In a crawler's track tensioner, a coil spring of 70 mm outside and 42 mm inside diameter pushes a 16 mm rod forward, and this part passes the spring's force, 7.5 kN at rest and 11.8 kN at full recoil, to the rod. Full recoil is 50 mm back, where the part's rear face lands on the end of a fixed tube round the rod, 38 mm outside and 18 mm inside. It must also keep the rod from turning when the M16 tension nut at its front is tightened; the only surface near enough is the flat ceiling of a sliding channel that moves with the rod, 47 mm above the rod's axis and 112 mm wide inside. As the spring recoils, the part's lower half comes between two roller treads 78 mm apart; soil and water get in, and 80 are needed a year.

A round washer would carry the spring but would spin with the nut. This plate therefore has a flat top, 46 mm above the axis and 1 mm under the channel's ceiling: it turns about 2 degrees and jams, with no extra part.

Below, it follows the spring. It is 70 mm wide, which leaves 4 mm to each tread, and ends 35 mm under the axis with corners of 30 mm radius.

The plate is laser-cut from 10 mm S355, with a 16.3 mm hole, and welded to the rod on its front face only: behind, the fixed tube leaves just 1 mm round the rod and would strike the weld. Across the hole 53.7 mm of width remain. At full recoil each half carries 5.9 kN, with 12.7 mm between the centroids of the spring's and the weld's half rings: 75 N m / 895 mm³ = 84 MPa. Plate and rod are zinc-plated together.

CAD program (OpenSCAD, mm):

```openscad
// Rod seat. Z runs forward along the rod's axis, from the spring's face at z = 0; Y is up.
// SPRING_Z (the rod's axis) and SLIDER_Z (the channel's edges) are heights above the ground.

$fn = 96;

SPRING_Z = 202;
SPRING_D = 70;
SEAT_T = 10;
SLIDER_Z = [166.5, 255];
SLIDER_T = 6;

HOLE_D = 16.3;
BOTTOM_R = 30;
TOP_R = 3;

eps = 0.01;

r = SPRING_D / 2;
top = SLIDER_Z[1] - SLIDER_T - 1 - SPRING_Z;

module outline() {
    hull()
        for (side = [-1, 1]) {
            translate([side * (r - BOTTOM_R), -r + BOTTOM_R]) circle(BOTTOM_R);
            translate([side * (r - TOP_R), top - TOP_R]) circle(TOP_R);
        }
}

difference() {
    linear_extrude(SEAT_T) outline();
    translate([0, 0, -eps]) cylinder(d = HOLE_D, h = SEAT_T + 2 * eps);
}
```
